- Backs the rubber buffer that stops a robot's arm at the top of its swing.
- Sits in a 60 mm slot between two fixed plates.
- Two 12 mm shoulder pins cross the slot. They are 32 mm apart, on a line 13 mm behind the buffer's seat and centred on the buffer.
- The buffer is 50 mm across and 30 mm high, on a steel plate with an M10 x 16 stud. It pushes square to its seat.
- Design load: 110 J taken in 7.5 mm of squeeze, so about 29 kN at the peak.
- The block must slide out with its buffer once the pins are drawn.
- Dry, dusty hall.
- 300 a year.

The peak follows from a linear buffer: 2 x 110 J / 7.5 mm = 29 kN. A plain block milled from 6061 takes it in compression, so there are no ribs or pockets.

The block is 59.96 mm long in the 60 mm slot. It slides, yet leaves the pins almost no free length to bend. They work in shear at four sections: 29 kN / (4 x 113 mm²) = 64 MPa. Their holes are reamed to 12.1 mm, so that the pins draw out by hand.

The seat is 56 mm wide, which supports the whole 50 mm buffer and leaves 6 mm of metal outside each pin. The M10 thread goes in midway between the pins, with about 5 mm of wall to each. A depth of 26 mm puts the pins in the middle and holds 18.5 mm of thread plus the tap's run-out without breaking through. The outline's corners have 1 mm chamfers for handling. They run from plate to plate, so they don't lead the block into the slot: the edges round its two end faces, which are drawn sharp, must be broken by 0.3 mm when it is deburred.

The part in FreeCAD (millimetres):

```python
"""Upper stop block."""

import math
import FreeCAD as App
import Part
from FreeCAD import Vector

SLOT_Y = 30  # half the width of the slot between the plates
LEAD_IN = 0.5
PITCH = {3: 0.5, 4: 0.7, 5: 0.8, 6: 1, 8: 1.25, 10: 1.5, 12: 1.75, 16: 2}
BOTH = (-1, 1)


def pilot(d, depth):
    """Diameter and depth of the drill that goes before a tap."""
    return round(d - PITCH[d] + 0.01, 1), depth + math.ceil(2 * PITCH[d])


BUFFER_STUD = 10
BUFFER_STUD_L = 16
STOP_L = 2 * SLOT_Y - 0.04
UPPER_STOP_W = 56
UPPER_STOP_T = 26
UPPER_STOP_PINS = [(s * 16, UPPER_STOP_T / 2) for s in BOTH]
STOP_PIN_D = 12
STOP_PIN_PLAY = 0.1


def oblong(x0, x1, y0, y1, c, z):
    """Face of a rectangle with its corners chamfered by c, at height z."""
    points = [(x0 + c, y0), (x1 - c, y0), (x1, y0 + c), (x1, y1 - c),
              (x1 - c, y1), (x0 + c, y1), (x0, y1 - c), (x0, y0 + c)]
    return Part.Face(Part.makePolygon([Vector(x, y, z) for x, y in points + points[:1]]))


profile = oblong(-UPPER_STOP_W / 2, UPPER_STOP_W / 2, 0, UPPER_STOP_T, 2 * LEAD_IN, -STOP_L / 2)
block = profile.extrude(Vector(0, 0, STOP_L))

# Reamed holes get a lead-in.
pin_r = (STOP_PIN_D + STOP_PIN_PLAY) / 2
for x, y in UPPER_STOP_PINS:
    block = block.cut(Part.makeCylinder(pin_r, STOP_L, Vector(x, y, -STOP_L / 2)))
    block = block.cut(Part.makeCone(pin_r, pin_r + LEAD_IN, LEAD_IN, Vector(x, y, STOP_L / 2 - LEAD_IN)))

thread_depth = BUFFER_STUD_L + 2.5
pilot_d, pilot_depth = pilot(BUFFER_STUD, thread_depth)
for d, depth in ((BUFFER_STUD, thread_depth), (pilot_d, pilot_depth)):
    block = block.cut(Part.makeCylinder(d / 2, depth, Vector(0, 0, 0), Vector(0, 1, 0)))

result = block.removeSplitter()
Part.show(result)
```
